A charging dock guides its robot home by three coded infrared beams: left, centre and right. The emitters stand side by side on one board and would otherwise flood the room together. Design the part that separates them.

Datum: middle of the board's lower edge, x across, y up, z out from the emitters' side. The emitters are at x -8, 0 and 8, all at y 43. Leave 4.5 x 5 mm of board free round each. The board is 1.6 mm thick and has two 2.2 mm holes at (±9.5, 33). There is room out to z 30.

The centre beam should stay within 10 degrees to either side, and neither outer beam may cross the middle by more than that. There is no load but handling. 30,000 a year.

Stray infrared is the enemy, so the part is moulded in matt black ABS, which reflects little. The colour must be carbon black, as many black dyes let infrared through.

Two upright walls at x ±4 stand between the emitters and reach out to z 24. At their tips they leave 6.9 mm between them, so the centre beam opens by atan(3.45 / 24) = 8 degrees to either side. The same walls stop the outer beams at 8 degrees past straight ahead, and outward those beams stay open. Walls above and below close the centre lane to a box.

These angles are for a point of light on the board. If the emitter's bright face lies 1 mm above the board, it may be no more than 1.2 mm wide: atan((3.45 + 0.6) / 23) = 10 degrees. A face 2 mm wide would open the beams to atan(4.45 / 23) = 11 degrees, which is too much. It needs the walls brought out to z 30, for atan(4.45 / 29) = 9 degrees.

The walls are 1.1 mm thick at the tip and thicker at the root, so that they leave the mould. They stand on a base plate, 26 by 19 mm and 1.6 thick, with an opening for each emitter. The openings are 4.8 x 5.4 mm with corner radii of only 0.3 mm, because radii of 0.8 mm would reach 0.08 mm into the corners of the 4.5 x 5 mm that must stay free. Two 2.1 mm pegs go through the board's holes and set the position, and glue holds the part.

CAD program (FreeCAD, mm):

```python
"""Beam baffle. Three lanes that mark left, centre and right; it stands on the emitters' side of the board, which is z 0, with x and y from the middle of the board's lower edge."""

import math
import FreeCAD as App
import Part
from FreeCAD import Vector

DRAFT = 0.7
BOARD_T = 1.6
EMITTERS = [(x, 43) for x in (-8, 0, 8)]
BAFFLE_PEGS = [(9.5, 33), (-9.5, 33)]


def outline(at, w, l, z, r=0.0):
    """A rectangle at height z, w by l about its middle, with corners r."""
    cx, cy = at
    a, b = w / 2 - r, l / 2 - r
    corners = [Vector(cx + sx * a, cy + sy * b, z) for sx, sy in ((1, 1), (-1, 1), (-1, -1), (1, -1))]
    if not r:
        return Part.makePolygon(corners + corners[:1])
    arcs = [Part.makeCircle(r, c, Vector(0, 0, 1), 90 * i, 90 * i + 90) for i, c in enumerate(corners)]
    edges = []
    for i, arc in enumerate(arcs):
        before = arcs[i - 1]
        edges.append(Part.makeLine(before.valueAt(before.LastParameter), arc.valueAt(arc.FirstParameter)))
        edges.append(arc)
    return Part.Wire(edges)


def pad(at, w, l, root, tip, r=0.0, draft=DRAFT):
    """A rib or pocket along z: w by l with corners r at its tip, and wider toward its root."""
    more = abs(tip - root) * math.tan(math.radians(draft))
    sections = []
    for z, grow in ((root, more), (tip, 0)):
        sections.append(outline(at, w + 2 * grow, l + 2 * grow, z, r + grow if r else 0))
    return Part.makeLoft(sections, True, True)


def pin(at, d, z0, z1):
    """A plain round pin along z, without draft."""
    return Part.makeCylinder(d / 2, z1 - z0, Vector(at[0], at[1], z0))


x, y = EMITTERS[2]
baffle = pad((0, y - 3.5), 3 * x + 2, 19, 0, 1.6, 2)

# the walls round the middle lane are 1.1 thick at the top, and thicker toward the base
walls = pad((0, y), x + 1.1, 10 + 1.1, 1.6, 24)
walls = walls.cut(pad((0, y), x - 1.1, 10 - 1.1, 1.6, 24, draft=-DRAFT))

baffle = baffle.multiFuse([walls] + [pin(at, 2.1, -BOARD_T - 0.6, 0) for at in BAFFLE_PEGS]).removeSplitter()
for at in EMITTERS:
    baffle = baffle.cut(pad(at, 4.8, 5.4, 2, 0, 0.3))  # the small radii keep the corners of 4.5 x 5 free

result = baffle
Part.show(result)
```
